One small gear closes both fingers of a robot's gripper. It sits on a servo's horn between two racks and moves them in opposite directions, 21.5 mm each. We need 20 a year.

The horn is a flat disc, 20 mm across, with four M3 threads on a 14 mm circle. The racks' pitch lines lie 12 mm either side of the axis. They are part of the printed nylon fingers, 5.6 mm wide, and will be shaped to match your teeth. Two guide rods cross 8 mm above the horn's face, 12.5 mm from the axis at their nearest.

The servo can stall at 2.9 N m, which the racks share. It runs dry and in dust, and has to be removable with the fingers off.

At stall each rack takes 2.9 N m / (2 × 12 mm) = 121 N. The nylon rack teeth are the weak side, so they set the size. With module 2 and a width of 5.5 mm they see about 121 / (5.5 × 2 × 0.5) = 22 MPa. Module 1 would double that, close to what printed nylon bears.

Module 2 on a 12 mm pitch radius means 12 teeth. At 20° pressure angle so few would be undercut; at 25° the limit is just over 11, so I take 25°. Backlash of 0.3 mm allows for printed racks.

The metal teeth see about 40 MPa, easy for 6061-T6. A blank is turned from bar and hobbed, then anodised against wear.

Four 3.2 mm holes take the horn's screws. The heads reach 9.85 mm from the axis, but the tooth gaps cut in to 9.5, so each hole lies under a tooth, where its head is fully supported. The full travel takes 103° of turn.

The part in OpenSCAD (millimetres):

```openscad
// Pinion. Involute teeth.

$fn = 96;

HORN_CIRCLE = 14;
HORN_CLEAR = 3.2;
MODULE = 2;
PINION_TEETH = 12;
PRESSURE_ANGLE = 25;
PINION_W = 5.5;
PINION_BORE = 4;
BACKLASH = 0.3;
PINION_R = MODULE * PINION_TEETH / 2;
FLANK_STEPS = 16;
eps = 0.01;

base = PINION_R * cos(PRESSURE_ANGLE);
tip = PINION_R + MODULE;
root = PINION_R - 1.25 * MODULE;

function involute(a) = tan(a) * 180 / PI - a;

function flank(r, side) =
    let (
        a = acos(base / max(r, base)),
        half = (PI * MODULE / 2 - BACKLASH / 2) / (2 * PINION_R) * 180 / PI
            + involute(PRESSURE_ANGLE) - involute(a)
    )
    [r * cos(half), side * r * sin(half)];

module tooth() {
    radii = [root - 0.3, for (k = [0:FLANK_STEPS]) base + (tip - base) * k / FLANK_STEPS];
    last = len(radii) - 1;
    polygon([
        for (k = [0:last]) flank(radii[k], -1),
        for (k = [last:-1:0]) flank(radii[k], 1)
    ]);
}

module pinion_holes() {
    for (k = [0:3])  // each under a tooth
        rotate(k * 90)
            translate([HORN_CIRCLE / 2, 0, -eps])
                cylinder(d = HORN_CLEAR, h = PINION_W + 2 * eps);
}

difference() {
    linear_extrude(PINION_W)
        union() {
            circle(root);
            for (k = [0:PINION_TEETH - 1])
                rotate(k * 360 / PINION_TEETH)
                    tooth();
        }
    pinion_holes();
    translate([0, 0, -eps])
        cylinder(d = PINION_BORE, h = PINION_W + 2 * eps);
}
```
